Background: the plate closes the far end of a linear axis and supports the free end of its screw. We need 300 a year. Datum: x outward from the face on the body, y from the centre plane, z from the body's underside.
- Bearing 10 x 19 x 5 at z = 49, between x = 3 and 8, free to slide 0.5 mm each way; the shaft ends at x = 10. Chips must stay out.
- Body, 60 wide: four M5 at (±19.5, 9) and (±24, 37); two 3 mm dowels stand out 6 mm at (±24, 30), with 0.2 mm of float for centring.
- A buffer on two M4 at (±11, 31), 36 wide, brings up to 10.5 kN in an emergency stop.
- A clamp 49 x 10 x 3 on two M3 at (±19.5, 65.6) draws a 0.15 mm cover strip taut over 1.5 mm. Two M3 set screws at y = ±15 then lock it from outside.
- Slot nuts 8 wide slide into the body's underside at y = ±14. They reach up to z = 5.5, where their corners are bevelled 1.3 mm, and a sprung ball in their middle reaches 6.3.

The bearing only guides the shaft, so thickness comes from the buffer. Half of 10.5 kN acts 9 mm from the centre and is held at 24 mm: 5,250 × 15 = 78,750 N mm. On the 41 mm of height left beside bore and clamp pocket, 13 mm of thickness gives 68 MPa. 6061 flat bar, milled, suits that and the volume.

The 19 H7 bore is 10 deep, so the bearing has 3 mm of room inward and 2 mm outward. A narrower relief gives the shaft end 1.5 mm of room, and a 1.5 mm wall stays closed against chips.

The clamp pocket is 3.65 deep, which is 1.5 more than clamp and strip need when 1 mm proud: that is the take-up. The set screws' threads run right through, 4.5 mm from the clamp's, so the strip is locked from outside. Dowel holes of 3.4 mm allow the float. Two notches in the lower edge, 9 wide and up to z = 6.8, let slot nuts in with the plate fitted.

CAD program (OpenSCAD, mm):

```openscad
// End plate.

$fn = 96;
eps = 0.01;

WIDTH = 60;
AXIS_Z = 49;
EDGE_BREAK = 0.3;
DOWEL_ROOM = 0.5;
PITCH = [[3, 0.5], [4, 0.7], [5, 0.8], [6, 1]];  // ISO 261 coarse threads
CLEARANCE = [[3, 3.4], [4, 4.5], [5, 5.5]];  // ISO 273 medium
COUNTERBORE = [[4, 8], [5, 9]];
PLATE_L = 13;
PLATE_TOP = 72;
END_BOTTOM = 0.5;
END_CORNER_R = 1;
PLATE_SINK = 5.5;
FLOAT_BORE_L = 10;
FLOAT_RELIEF_D = 17;
FLOAT_RELIEF_L = 11.5;
END_DOWEL_L = 12;
END_DOWEL_Y = 24;
END_DOWEL_Z = 30;
END_DOWEL_HOLE_D = 3.4;  // each end has play on its dowels, so that the ball screw centres it before it is tightened
// notches under the end plate, through which the host's nuts slide into the under slots
GATE_W = 9;
GATE_TOP = 6.8;
GATE_R = 3.2;
UNDER_SLOT_Y = 14;
PORTS = [[19.5, 9], [24, 37]];  // screws into the body's M5 threads (y, z)
FLOAT_D = 19;
STRIP_T = 0.15;
CLAMP_T = 3;
CLAMP_PROUD = 1;
CLAMP_Z = 65.6;
CLAMP_SCREW_Y = 19.5;
// pocket in each inner face
CLAMP_SEAT_W = 49.6;
CLAMP_SEAT_H = 11.2;
CLAMP_SEAT_Z = 65.2;
CLAMP_SEAT_R = 4;
CLAMP_SEAT_L = CLAMP_T - CLAMP_PROUD + STRIP_T;  // what clamp and strip need, with the clamp standing proud
TAKE_UP = 1.5;  // the pocket is so much deeper: there the clamp's screws draw the strip to about 15 N
TAB_SCREW_Y = 15;
BUFFER_SCREW_Y = 11;
BUFFER_SCREW_Z = 31;
BUFFER_THREAD_L = 8.5;
SIDES = [-1, 1];
PORT_SPOTS = [for (p = PORTS, s = SIDES) [s * p[0], p[1]]];
END_DOWEL_SPOTS = [for (s = SIDES) [s * END_DOWEL_Y, END_DOWEL_Z]];
CLAMP_SPOTS = [for (s = SIDES) [s * CLAMP_SCREW_Y, CLAMP_Z]];
TAB_SPOTS = [for (s = SIDES) [s * TAB_SCREW_Y, CLAMP_Z]];
BUFFER_SPOTS = [for (s = SIDES) [s * BUFFER_SCREW_Y, BUFFER_SCREW_Z]];

// How deep a blind tapped hole is drilled.
function core_depth(d, thread_l) = thread_l + 3 * lookup(d, PITCH);

// The plate is drawn lying on its inner face, with y and z in the sketch plane.
module at_spots(spots) {
    for (p = spots)
        translate([p[0], p[1], 0]) children();
}

module rounded_rectangle(w, h, r) {
    offset(r = r) square([w - 2 * r, h - 2 * r], center = true);
}

// A flat-bottomed hole into the inner face.
module bore(d, depth, lead_in = 0) {
    translate([0, 0, -eps]) cylinder(d = d, h = depth + eps);
    if (lead_in > 0)
        translate([0, 0, -eps])
            cylinder(r1 = d / 2 + lead_in + eps, r2 = d / 2, h = lead_in + eps);
}

module tapped_hole(d, thread_l) {
    bore(d, thread_l);
    bore(d - lookup(d, PITCH), core_depth(d, thread_l));
}

// A through hole, counterbored from the outer face.
module port_hole() {
    bore(lookup(5, CLEARANCE), PLATE_L + eps);
    translate([0, 0, PLATE_L - PLATE_SINK])
        cylinder(d = lookup(5, COUNTERBORE), h = PLATE_SINK + eps);
}

module end_outline(top) {
    translate([0, (END_BOTTOM + top) / 2])
        rounded_rectangle(WIDTH, top - END_BOTTOM, END_CORNER_R);
}

// Dowel holes, threads for the buffer, and the pocket of the strip's clamp, in the face that meets the profile.
module inner_face(pocket_l) {
    at_spots(END_DOWEL_SPOTS)
        bore(END_DOWEL_HOLE_D, END_DOWEL_L / 2 + DOWEL_ROOM, EDGE_BREAK);
    at_spots(BUFFER_SPOTS)
        tapped_hole(4, BUFFER_THREAD_L);
    translate([0, CLAMP_SEAT_Z, -eps])
        linear_extrude(height = pocket_l + eps)
            rounded_rectangle(CLAMP_SEAT_W, CLAMP_SEAT_H, CLAMP_SEAT_R);
}

module plate() {
    difference() {
        linear_extrude(height = PLATE_L) end_outline(PLATE_TOP);

        translate([0, AXIS_Z, 0]) {
            bore(FLOAT_D, FLOAT_BORE_L, EDGE_BREAK);  // H7: the outer ring slides
            bore(FLOAT_RELIEF_D, FLOAT_RELIEF_L);
        }
        at_spots(PORT_SPOTS) port_hole();
        inner_face(CLAMP_SEAT_L + TAKE_UP);
        at_spots(concat(CLAMP_SPOTS, TAB_SPOTS))
            bore(3, PLATE_L + eps);  // M3 through
        for (s = SIDES)
            translate([s * UNDER_SLOT_Y, 0, -eps])
                linear_extrude(height = PLATE_L + 2 * eps)
                    rounded_rectangle(GATE_W, 2 * GATE_TOP, GATE_R);
    }
}

rotate([90, 0, 90]) plate();
```
